- One of two parallel links that carry a gripper finger; it also turns the carrier of an angle sensor's magnet.
- Datum: body pivot axis, at the deck's top face. Millimetres.
- Body pivot: fixed 6 mm shoulder screw, through the full space between deck (0) and cover (25).
- Finger pivot: 59 from the datum axis, parallel to it. A 4 x 18 shoulder screw, with a head 5.5 wide and 2.3 high, an M3 end 3.7 long and a nut, holds a finger lug 13.5 high, centred at height 12.5, with a 6 mm radius about the screw. With the fingers shut, the lug's arm to the other link reaches into the fork up to 9.4 from the screw's axis.
- Beside it: the other link, 12 wide, its axis 13.1 from this one's with the fingers shut. With them open, a drive link passes 7.0 from the datum axis. On the side away from the other link, as the fingers shut, the trigger comes within 6.2 of this link's axis, close to the body pivot, and a fixed post within 6.9.
- Magnet carrier: its leg, 6.2 square, comes down from above, 13.7 from the datum axis towards the finger, and ends at height 22.9. A 2.2 mm tapping screw reaches 5.5 below it.
- Swing 53°, by hand. Pull along the link up to 250 N.
- Dry, indoors. 50 a year.

Play at either pivot shows at the fingertip, so the link is printed in PLA and both bores are then reamed in one jig, to 6.05 and 4.05 mm. It is 24.4 mm high, which leaves 0.3 mm to deck and cover.

The finger end is a fork with cheeks of 5.2 mm and a gap of 14 mm for the 13.5 mm lug. Screw head and nut are sunk into the cheeks, so nothing stands out into the running clearance. At the finger pivot each cheek keeps about 35 mm² of section, so 250 N gives 125 / 35 = 3.6 MPa.

The carrier's leg drops into a pocket 6.5 mm square and 1.8 mm deep, which stops it turning. A boss under the upper cheek adds 2.8 mm, so the tapping screw has 6.2 mm of plastic below the pocket. Two windows pass through the link between its cheeks.

The model, in CadQuery:

```python
"""Inner link right. Along +x from the body pivot axis to the finger; z from the link's underside, 0.3 above the deck's top face."""

import math

import cadquery as cq

PLAY = 0.3  # between printed faces that pass each other
RUN = 0.05  # across a reamed bore and its pin: the linkage shows such play 4.6 times over at the finger
PRESS = 0.08  # by which a nut is wider than its pocket
LEAD_IN = 0.4
LINK, LINK_W, LINK_H, CHEEK = 59, 12, 24.4, 5.2
LINK_WINDOWS, FORK_FROM = ((7.5, 20.5), (25, 42)), 47
KEY_AT, KEY_W, KEY_DEPTH = 13.7, 6.2, 1.8  # the magnet carrier's leg in the right inner link
BIG_D = 6
SMALL_D = 4
SMALL_L = 18
BIG_BORE, SMALL_BORE, SMALL_SINK = BIG_D + RUN, SMALL_D + RUN, 2.6
SMALL_SEAT = LINK_H - SMALL_SINK - SMALL_L  # each shoulder is tightened against its nut, steel on steel: M5 to 1.5 N m, M3 to 0.4
M3_HEAD_BORE = 6.2
M3_NUT = (5.5, 2.4)
TAP_PILOT = 1.7
TAP_SINK = 4.6
KEY_BOSS = 2.8


def top(x):
    """A workplane on the link's top face, at x along it."""
    return cq.Workplane("XY", origin=(x, 0, LINK_H))


def corners(flats):
    """A hexagon's width over its corners."""
    return flats / math.cos(math.pi / 6)


def hexagon(flats, z, height):
    """A hexagonal prism on the finger's axis, with its corners along x."""
    return (
        cq.Workplane("XY", origin=(LINK, 0, z))
        .polygon(6, corners(flats))
        .extrude(height)
    )


def nut_pocket(size, seat):
    """Wide at the mouth, and tight where the nut sits: pushed home, it stays there."""
    flats, height = size
    tight = seat - height
    wide = tight - LEAD_IN
    funnel = (
        cq.Workplane("XY", origin=(LINK, 0, wide))
        .polygon(6, corners(flats + PLAY))
        .workplane(offset=LEAD_IN)
        .polygon(6, corners(flats - PRESS))
        .loft()
    )
    return hexagon(flats - PRESS, tight, height), funnel, hexagon(flats + PLAY, 0, wide)


part = (
    cq.Workplane("XY", origin=(LINK / 2, 0, 0))
    .slot2D(LINK + LINK_W, LINK_W)
    .extrude(LINK_H)
)
for start, stop in (*LINK_WINDOWS, (FORK_FROM, LINK + LINK_W)):
    part = part.cut(
        cq.Workplane("XY", origin=(start, 0, CHEEK))
        .box(stop - start, LINK_W, LINK_H - 2 * CHEEK, centered=(False, True, False))
    )

part = part.copyWorkplane(top(0)).hole(BIG_BORE)
part = part.edges(cq.selectors.NearestToPointSelector((0, 0, LINK_H))).chamfer(LEAD_IN)

part = part.copyWorkplane(top(LINK)).cboreHole(SMALL_BORE, M3_HEAD_BORE, SMALL_SINK)
for tool in nut_pocket(M3_NUT, SMALL_SEAT):  # the nut steadies the pivot's lower end
    part = part.cut(tool)

part = part.copyWorkplane(top(KEY_AT)).rect(KEY_W + PLAY, KEY_W + PLAY).cutBlind(-KEY_DEPTH)
boss = cq.Solid.makeCone(
    (TAP_SINK + 1) / 2,
    (TAP_SINK + 1) / 2 + KEY_BOSS,
    KEY_BOSS,
    pnt=cq.Vector(KEY_AT, 0, LINK_H - CHEEK - KEY_BOSS),
)
part = part.union(cq.Workplane(obj=boss))
part = part.copyWorkplane(top(KEY_AT)).hole(TAP_PILOT, CHEEK + KEY_BOSS)

result = part
```
